On top of each rear post of a welded frame, something must reach forward under a plastic deck and give an instrument holder a firm seat; 200 are needed a year, for indoor use. The post is a 25 mm square tube, and from the centre of its top the holder's two M5 screws come down 50.5 and 74.5 mm ahead, through a steel pad 19 mm wide whose underside lies 25 mm above the post. The holder and its 1 kg tool pull sideways with 4.7 N m about the line of the screws, or bend the seat forward with 5.2 N m when the holder is swung to the front.

Bending is no problem here: 5.2 N m on a 25 mm square bar is 2 MPa. The screws decide. The pad is 19 mm wide, so the sideways moment levers on the screws with only 9.5 mm: 4.7 N m / 9.5 mm / 2 is about 250 N each, and it comes and goes as the holder is swung. In a tube with a 2 mm wall an M5 thread would have two and a half turns. In a solid bar I can tap it 15 mm deep and need no nut that nobody could reach.

So it is a piece of 25 mm square S235 bar, which also fills the 25 mm between post and pad exactly. It is 84 mm long: its rear end lies over the front half of the post, where it is welded, and its front end goes 9 mm past the forward screw. Sawing, two blind threads in a jig, and it is ready for the frame.

The model, in build123d:

```python
"""Root arm. Solid bar: it carries a holder.

Here z runs forward and y up, so FRONT points down into the bar. The centre of the post's top
is at (0, -12.5, -307.5); the middle between the two screws is at z = -POLE_Y.
"""

from build123d import *

PITCH = {3: 0.5, 4: 0.7, 5: 0.8, 6: 1, 8: 1.25, 12: 1.75, 22: 1}
FRONT = (0, -1, 0)
ON = (Align.CENTER, Align.CENTER, Align.MIN)
POLE_Y = 245
TUBE = 25
TUBE_R = 3
ROOT_ARM_Y = (224, 308)
ROOT_THREAD = 15
PAD_PITCH = 24
ROOT_SCREWS = (-PAD_PITCH / 2, PAD_PITCH / 2)


def aim(at, way):
    """The place whose z axis points along way."""
    return Location(Plane(tuple(at), z_dir=way))


def holes(points, way, d, depth, mouth=0.0):
    """Holes from these points along way; mouth is the diameter of a 90 degree chamfer or countersink."""
    with Locations(*[aim(p, way) for p in points]):
        Cylinder(d / 2, depth, align=ON, mode=Mode.SUBTRACT)
        if mouth:
            Cone(mouth / 2, d / 2, (mouth - d) / 2, align=ON, mode=Mode.SUBTRACT)


def tapped(points, way, thread, depth):
    """Blind threads, drilled three pitches deeper."""
    holes(points, way, thread, depth)
    holes(points, way, round(thread - PITCH[thread] + 0.001, 1), depth + 3 * PITCH[thread])


with BuildPart() as arm:
    with BuildSketch(Plane.XY.offset(-ROOT_ARM_Y[1])):
        RectangleRounded(TUBE, TUBE, TUBE_R)
    extrude(amount=ROOT_ARM_Y[1] - ROOT_ARM_Y[0])
    tapped([(0, TUBE / 2, -POLE_Y - y) for y in ROOT_SCREWS], FRONT, 5, ROOT_THREAD)

result = arm.part
```
